A rectangular vacuum chamber, heated to 200 °C, needs its rear end closed for good.

Requirements, measured from the centre of the opening:
- Opening 191 wide and 197 high. The two lower corners have an inside radius of 6; the upper ones are square. The walls are stainless 304, 4.76 thick, with flat rear edges.
- Full vacuum inside and 1 bar outside, with no permanent set when hot.
- The joint must be vacuum-tight and reachable with a torch from inside and outside.
- Two legs join its outer face at ±55 sideways, 28.5 below centre, each along a line 30 wide. Each carries up to 60 N.
- Insulation begins 17 behind the walls' edges.
- Air, nitrogen and water vapour inside; no paint or plating there.
- Yearly need: 400.

The plate carries 0.101 N/mm² over 191 x 197 mm. Held at its edges, it sees about 0.31 x 0.101 x 191² / t². At 4.76 mm that is 50 MPa, against about 145 MPa for stainless 304 at 200 °C. A 3 mm plate would see 127 MPa, too close to yield. 304 also welds to the walls without a change of metal and needs no coating, only passivating after welding.

It is a plain laser-cut blank, 195 x 201 mm. It lies on the walls' rear edges and laps them by 2 mm, so it doesn't have to fit inside a folded box. The other 2.76 mm of wall edge stays bare and forms an open corner for the outside weld. The inside seam is welded too.

Two corners are rounded at 8 mm, which keeps the same 2 mm lap round the chamber's 6 mm corners.

The model, in FreeCAD:

```python
"""Chamber back, drawn upside down about the opening's centre: +Y points down in the oven, so the round corners are the lower ones. Z = 0 lies on the walls' rear edges, and +Z points to the rear."""

import math

import FreeCAD as App
import Part
from FreeCAD import Vector

WALL = 4.76
ROOM_W = 191
ROOM_H = 197
ROOM_R = 6
SEAM_LAP = 2


def arch(width, bottom, top, radius):
    """An upright outline with two round top corners."""
    x = width / 2
    k = radius * (1 - math.sqrt(0.5))  # from the corner's sides to the middle of its arc
    return Part.Face(Part.Wire([
        Part.LineSegment(Vector(-x, bottom, 0), Vector(x, bottom, 0)).toShape(),
        Part.LineSegment(Vector(x, bottom, 0), Vector(x, top - radius, 0)).toShape(),
        Part.Arc(Vector(x, top - radius, 0), Vector(x - k, top - k, 0), Vector(x - radius, top, 0)).toShape(),
        Part.LineSegment(Vector(x - radius, top, 0), Vector(-x + radius, top, 0)).toShape(),
        Part.Arc(Vector(-x + radius, top, 0), Vector(-x + k, top - k, 0), Vector(-x, top - radius, 0)).toShape(),
        Part.LineSegment(Vector(-x, top - radius, 0), Vector(-x, bottom, 0)).toShape(),
    ]))


outline = arch(ROOM_W + 2 * SEAM_LAP, -ROOM_H / 2 - SEAM_LAP, ROOM_H / 2 + SEAM_LAP, ROOM_R + SEAM_LAP)
back = outline.extrude(Vector(0, 0, WALL))

result = back
Part.show(result)
```
